This is the roof of a warehouse vehicle's sheet-steel body, the ring round its lifting unit. Dimensions are from the middle. The body's walls follow 1,052 x 744 mm, with ends bowed to 1,000 and corners of 60. The body is lowered over a lifting unit that needs 760 x 484 mm, and 820 mm of length within 110 of the centre line. A bellows flange, 920 x 676, lies on top, held by eight M5 screws: four at (±232, ±280) go on into threaded pillars below, and four at (±410, ±168) have nothing beneath. A 0.1 kg sounder hangs below by three M3 screws at (-499, ±77) and (-485, 0). We order 200 a year.

It carries only a bellows and a sounder, so 1.5 mm DC01 sheet will do, welded to the walls all round, where it also stiffens them. Its outline is that of the walls.

The opening is 840 x 596 mm, which lets the body pass over the lifting unit. All eight flange screws then fall inside it, so a round-ended tab, 24 mm wide, reaches in to each. Making the whole opening smaller instead would catch the 820 mm length.

The four pillar holes are 6.5 mm for M5, so that the welded body can settle where it fits. At the ends there is nothing to screw into, and 1.5 mm is too thin for a good thread, so those holes are 6.4 mm for clinch nuts pressed in from below. Three 3.4 mm holes take the sounder's screws.

Everything lies in one plane, so it is a single laser cut with no bends.

The model, in FreeCAD:

```python
"""Ledge."""

import math
import FreeCAD as App
import Part
from FreeCAD import Vector

SHELL_L, SHELL_W, END_R, CORNER_R = 1052, 744, 1000, 60
SKIN = 1.5  # sheet of the shell
SOUNDER_X, SOUNDER_SCREWS = -498, ((-1, -77), (13, 0), (-1, 77))
OPENING = (840, 596)
SCREW_X, SCREW_Y = 232, 168  # x of the four pillars, and y of the four flange screws at the ends
PILLAR_Y = 280
END_TAB = (410, SCREW_Y)  # flange screws at the ends, which go into clinch nuts
CLEAR = {3: 3.4, 4: 4.5, 5: 5.5, 6: 6.6, 8: 9, 10: 11}
CLINCH = {5: (6.4, 8.7, 2), 6: (8.7, 11, 4)}  # clinch nuts: hole, body, height
SIDES = (-1, 1)


def four(x, y):
    return [(a * x, b * y) for a in SIDES for b in SIDES]


def plan():
    """Straight sides, bowed ends and round corners."""
    # centre of a round corner, and the angle at which it meets the bowed end
    cy = SHELL_W / 2 - CORNER_R
    cx = math.sqrt((END_R - CORNER_R) ** 2 - cy ** 2) - (END_R - SHELL_L / 2)
    low = math.asin(cy / (END_R - CORNER_R))

    def on_corner(angle, a, b):
        return Vector(a * (cx + CORNER_R * math.cos(angle)), b * (cy + CORNER_R * math.sin(angle)), 0)

    high = math.pi / 2
    edges = []
    for side in (1, -1):
        edges.append(Part.Arc(on_corner(low, side, -side), Vector(side * SHELL_L / 2, 0, 0),
                              on_corner(low, side, side)).toShape())
        edges.append(Part.Arc(on_corner(low, side, side), on_corner((low + high) / 2, side, side),
                              on_corner(high, side, side)).toShape())
        edges.append(Part.LineSegment(on_corner(high, side, side), on_corner(high, -side, side)).toShape())
        edges.append(Part.Arc(on_corner(high, -side, side), on_corner((low + high) / 2, -side, side),
                              on_corner(low, -side, side)).toShape())
    return Part.Face(Part.Wire(edges))


def slot(length, width):
    """Round-ended slot along x, with its length between the centres of the ends."""
    x, r = length / 2, width / 2
    return Part.Face(Part.Wire([
        Part.LineSegment(Vector(-x, -r, 0), Vector(x, -r, 0)).toShape(),
        Part.Arc(Vector(x, -r, 0), Vector(x + r, 0, 0), Vector(x, r, 0)).toShape(),
        Part.LineSegment(Vector(x, r, 0), Vector(-x, r, 0)).toShape(),
        Part.Arc(Vector(-x, r, 0), Vector(-x - r, 0, 0), Vector(-x, -r, 0)).toShape(),
    ]))


def tabbed_opening(size, tabs):
    """The opening in the ledge, with a round-ended tab that reaches each screw."""
    opening = Part.makeBox(size[0], size[1], SKIN, Vector(-size[0] / 2, -size[1] / 2, 0))
    opening = opening.makeFillet(6, [e for e in opening.Edges if e.BoundBox.ZLength > SKIN / 2])
    cuts = []
    for x, y in tabs:
        across = size[0] / 2 - abs(x) > size[1] / 2 - abs(y)
        tab = slot(60, 24)
        if across:
            tab.rotate(Vector(0, 0, 0), Vector(0, 0, 1), 90)
            tab.translate(Vector(x, y + math.copysign(30, y), 0))
        else:
            tab.translate(Vector(x + math.copysign(30, x), y, 0))
        cuts.append(tab.extrude(Vector(0, 0, SKIN)))
    return opening.cut(cuts)


def holes(points, radius):
    return [Part.makeCylinder(radius, SKIN, Vector(x, y, 0)) for x, y in points]


PILLARS, END_TABS = four(SCREW_X, PILLAR_Y), four(*END_TAB)

ledge = plan().extrude(Vector(0, 0, SKIN))
ledge = ledge.cut(tabbed_opening(OPENING, PILLARS + END_TABS))
ledge = ledge.cut(
    holes(PILLARS, CLEAR[5] / 2 + 0.5)
    + holes(END_TABS, CLINCH[5][0] / 2)
    + holes([(SOUNDER_X + x, y) for x, y in SOUNDER_SCREWS], CLEAR[3] / 2)
)

result = ledge.removeSplitter()
Part.show(result)
```
